A soft rubber bumper wraps the nose of a cleaning robot and needs a firm core, so that screws can hold it against the sheet-metal cover. The rubber is cured round this core. Datum: middle of the drive axle, x sideways, y rearward, in mm.
- Cover's outer face: corners at (±296, −590), (±292, −696.5) radius 10, and (±188, −767) radius 26.
- Bumper: 24 high, ending at y −590; screws lie at its mid-height.
- Front: three M4 screws from outside at x 0 and ±117, with nuts behind the cover.
- From inside, through the 2 mm cover: M5 × 6 screws on both sides at y −606, −672, −713 and −749.
- Sensor lead: 10 mm hole on the left at y −628.
- Knocks press the bumper against the cover. Wet floor; 300 a year.

Rubber alone would tear at its screws, so each screw needs metal to bear on. I use a strip of S235, laser cut and bent to the nose, then zinc plated against the wet.

It is 4 mm thick. An M5 × 6 screw passes the 2 mm cover and fills the remaining 4 mm of thread, five turns, without reaching into the rubber. The eight inner holes are therefore tapped M5. The three front holes are 4.5 mm clearance holes, because those M4 screws end in nuts.

The strip is 20 mm high in a 24 mm bumper and stops 4 mm short of its ends, so rubber covers its edges. Its back lies directly on the cover, and knocks pass into the cover without bending it. The lead's hole is 10 mm, wide enough for the rubber to line.

The model, in CadQuery:

```python
"""Bumper backing. The origin lies on the floor, 100 under the middle of the drive axle, and z points up; the strip's mid-height is at z 64."""

import cadquery as cq

UP = cq.Vector(0, 0, 1)
CLEAR = {3: 3.4, 4: 4.5, 5: 5.5, 6: 6.6, 8: 9}  # clearance holes, ISO 273 medium
SKIN = 2
PLATE = 4
SHELL_REAR = -494
BASE_LINE = [(299, SHELL_REAR), (291, -696, 9), (188, -766, 25)]
BUMPER, BUMPER_END, BUMPER_SCREWS = (34, 24, 52), -590, (-117, 0, 117)  # depth, height, underside
BACKING_H, BACKING_SCREWS = 20, ((112, 178), (28, 92))  # the rubber is cured onto a steel strip, which every screw holds; more of them from inside, along the side and the corner
EDGE_LEAD = 134


def both_halves(points):
    return [*points, *[(-p[0], *p[1:]) for p in reversed(points)]]


def beside(points, by):
    """The open line moved square to itself, to its left; corner radii follow."""
    ways = [(cq.Vector(*b[:2]) - cq.Vector(*a[:2])).normalized() for a, b in zip(points, points[1:])]
    line = []
    for p, a, b in zip(points, [ways[0], *ways], [*ways, ways[-1]]):
        q = cq.Vector(*p[:2]) + UP.cross(a + b) * (by / (1 + a.dot(b)))
        line.append((q.x, q.y, p[2] + by if len(p) == 3 else 0))  # every corner turns right
    return line


def longer(points, first, last):
    """The open line run on past both ends."""
    ends = []
    for a, b, by in ((points[0], points[1], first), (points[-1], points[-2], last)):
        a, b = cq.Vector(*a[:2]), cq.Vector(*b[:2])
        ends.append(a + (a - b).normalized() * by)
    return [(ends[0].x, ends[0].y), *points[1:-1], (ends[1].x, ends[1].y)]


def on_base(start, end, distance, z):
    """A place on the base cover's outside, along one of its facets."""
    a, b = cq.Vector(*start[:2], z), cq.Vector(*end[:2], z)
    way = (b - a).normalized()
    out = UP.cross(way)
    return cq.Plane(a + way * distance + out * (SKIN / 2), way * -1, out)


def drill(place, d):
    """A cutter through the strip, square to the base cover."""
    return cq.Workplane(place).circle(d / 2).extrude(PLATE + 1, both=True)


NOSE_EDGE = [BASE_LINE[2], (-BASE_LINE[2][0], BASE_LINE[2][1])]
BUMPER_Z = BUMPER[2] + BUMPER[1] / 2
BUMPER_HOLES = [on_base(*NOSE_EDGE, NOSE_EDGE[0][0] - x, BUMPER_Z) for x in BUMPER_SCREWS]
BACKING_HOLES = [on_base(*BASE_LINE[k:k + 2], at, BUMPER_Z) for k, row in enumerate(BACKING_SCREWS) for at in row]
EDGE_PORT = on_base(*BASE_LINE[:2], EDGE_LEAD, BUMPER_Z)
BUMPER_LINE = both_halves([(BASE_LINE[1][0] + 8 * (BUMPER_END - BASE_LINE[1][1]) / (SHELL_REAR - BASE_LINE[1][1]), BUMPER_END), *BASE_LINE[1:]])


def in_bumper(start, width, short):
    """The outline of a band that follows the nose, so far ahead of the base cover and so much short of the bumper's ends."""
    line = longer(BUMPER_LINE, -short, -short)
    return [*beside(line, SKIN / 2 + start), *beside(line, SKIN / 2 + start + width)[::-1]]


def plugged_backing():
    """As it lies in the bumper's mould, with its screw holes stopped; the rubber lines the lead's hole."""
    outline = in_bumper(0, PLATE, 4)
    strip = (
        cq.Workplane("XY", origin=(0, 0, BUMPER_Z - BACKING_H / 2))
        .polyline([p[:2] for p in outline])
        .close()
        .extrude(BACKING_H)
    )
    for u, v, radius in outline:
        if radius:
            strip = strip.edges("|Z").edges(cq.selectors.NearestToPointSelector((u, v, BUMPER_Z))).fillet(radius)
    return strip.cut(drill(EDGE_PORT, 10))


backing = plugged_backing()
for place in BUMPER_HOLES:
    backing = backing.cut(drill(place, CLEAR[4]))
for place in BACKING_HOLES:
    cutter = drill(place, 5)
    backing = backing.cut(cutter).cut(cutter.mirror("YZ"))

result = backing
```
